- Front chamber of a spindle's tool-release cylinder, worked by air at up to 6 bar.
- Positions are measured from a shoulder in the aluminium rear housing, which has four M5 threads at 55.5 mm radius, at 0°, 90°, 180° and 270°.
- Housing: 96 mm bore behind the shoulder, with a corner recess for a seal. Clamp air enters its wall 10.5 mm behind.
- Divider: a loose 9 mm disc from 21.5 mm behind to the housing's step at 30.5 mm. It must be clamped there.
- Piston: for an 80 mm bore. It travels 10.5 mm and stops 0.5 mm behind the shoulder with up to 2.9 kN. There its seal starts 4.5 mm behind the shoulder.
- Its 15.92 mm pusher passes forward, guided and sealed.
- A turning nut ends 8 mm ahead.
- Four 12 mm cable ducts at 59.5 mm radius, at 10°, 225°, 315° and 335°, stay open.
- Greased seals, no service between overhauls; 300 a year.

Pressure asks little of the barrel: at its thinnest wall, 6 mm, 6 bar gives 0.6 × 80 / (2 × 6) = 4 MPa. The floor works harder, as the piston stops on it with 2.9 kN through a 30 mm boss. Taken as a plate that rests freely on the edge of the 80 mm bore, it carries 2900 × (40 − 15) / π = 23 000 N mm across a diameter, on a section of (80 − 16) × 6.5² / 6 = 450 mm³: 51 MPa on average. At the pusher's bore, with its seal groove, the stress is about 2.4 times that, some 125 MPa. Aluminium 6061-T6 yields only at about 275 MPa, but this load returns with every tool change, so fatigue decides. Hard-anodised, the alloy may bear no more than some ±40 MPa for good, and 0 to 125 MPa is ±63. The edge isn't free, however: the barrel's 8 mm wall holds it almost as if clamped, and a clamped plate has only 50 MPa at the pusher's bore. With the wall's own give some 65 MPa remain, or ±33, and the aluminium is enough. The part is turned, then hard-anodised so that the piston's seal and the pusher don't wear the bores.

The flange is 5.9 mm thick where the housing leaves 6.0. Its four screws therefore press the barrel's end on the divider before the flange can touch the shoulder.

Clamp air must get in front of the piston even when it rests on the floor. A wide outer groove leads it forward from the housing's port to three 2 mm holes, centred 2.7 mm behind the floor. They end 0.3 mm ahead of the piston's seal in that position, so the seal never crosses them.

The 6.5 mm floor stops the piston and guides the pusher in a 16 mm bore with an O-ring. A second O-ring groove near the barrel's rear end separates clamp and release air. Four 13 mm slots in the 122 mm flange keep the cable ducts open.

The part in OpenSCAD (millimetres):

```openscad
// Cylinder. z runs rearward from the flange's front face, 6 mm ahead of the housing's shoulder.
// Names that end in _AT count from the front of the spindle's housing, where the shoulder is at 248.5.

$fn = 192;

STROKE = 9;
PISTON_D = 80;
PUSHER_D = 16;
IDLE = 1.5;
BARREL_D = 96;
CYLINDER_AT = 242.5;
CYLINDER_FLANGE = 6;
CYLINDER_RIM = 122;
SCREW_R = 55.5;
PISTON_AT = 260;
DIVIDER_AT = 270;
ENCODER_TURN = 315;
DUCT_R = 59.5;
DUCT_D = 12;
LEAD_TURN = 225;
SIGNAL_TURN = 335;
BOND_TURN = 10;
DUCTS = [LEAD_TURN, BOND_TURN, ENCODER_TURN, SIGNAL_TURN];
eps = 0.01;

function groove(d, floor, z, width) =
    [[d, z], [floor, z], [floor, z + width], [d, z + width]];

// Revolves two rows of corners, each [diameter, z], front to rear.
module turned(outside, inside) {
    corners = concat(outside, [for (i = [len(inside) - 1 : -1 : 0]) inside[i]]);
    rotate_extrude()
        polygon([for (c = corners) [c[0] / 2, c[1]]]);
}

// A round-ended slot from radius r out through the rim.
module notch(r, angle, width, z, depth) {
    rotate([0, 0, angle])
        translate([0, 0, z - eps])
            linear_extrude(depth + eps)
                hull()
                    for (x = [r, r + 30])
                        translate([x, 0]) circle(d = width);
}

CYLINDER_L = DIVIDER_AT - CYLINDER_AT;
CYLINDER_FLOOR = PISTON_AT - STROKE - IDLE - 0.5 - CYLINDER_AT;
BARREL_SEAL = 21.5;
GLAND_Z = 1.6;
SEAL_W = 3.2;
RIM_T = CYLINDER_FLANGE - 0.1;  // the flange stands clear, so its screws clamp the divider
RIM_CHAMFER = 0.5;
END_CHAMFER = 0.8;

module cylinder_holes() {
    for (a = [0 : 90 : 270])
        rotate([0, 0, a])
            translate([SCREW_R, 0, -eps])
                cylinder(d = 5.5, h = CYLINDER_FLANGE + 1 + eps);
}

module clamp_holes() {
    for (a = [30, 150, 270])
        rotate([0, 0, a])
            translate([BARREL_D / 2, 0, 9.2])
                rotate([0, -90, 0])
                    cylinder(d = 2, h = 9);
}

d = BARREL_D - 0.08;
land = CYLINDER_FLANGE + 2;

difference() {
    turned(
        concat(
            [[CYLINDER_RIM - 2 * RIM_CHAMFER, 0], [CYLINDER_RIM, RIM_CHAMFER],
             [CYLINDER_RIM, RIM_T], [d, RIM_T]],
            groove(d, BARREL_D - 4, land, 11),
            groove(d, BARREL_D - 4, BARREL_SEAL, SEAL_W),
            [[d, CYLINDER_L - END_CHAMFER], [d - 2 * END_CHAMFER, CYLINDER_L]]
        ),
        concat(
            [[PUSHER_D, 0]],
            groove(PUSHER_D, PUSHER_D + 4.2, GLAND_Z, SEAL_W),
            [[PUSHER_D, CYLINDER_FLOOR], [PISTON_D, CYLINDER_FLOOR],
             [PISTON_D, CYLINDER_L - END_CHAMFER], [PISTON_D + 2 * END_CHAMFER, CYLINDER_L]]
        )
    );
    for (angle = DUCTS)
        notch(DUCT_R, angle, DUCT_D + 1, 0, CYLINDER_FLANGE);
    cylinder_holes();
    clamp_holes();
}
```
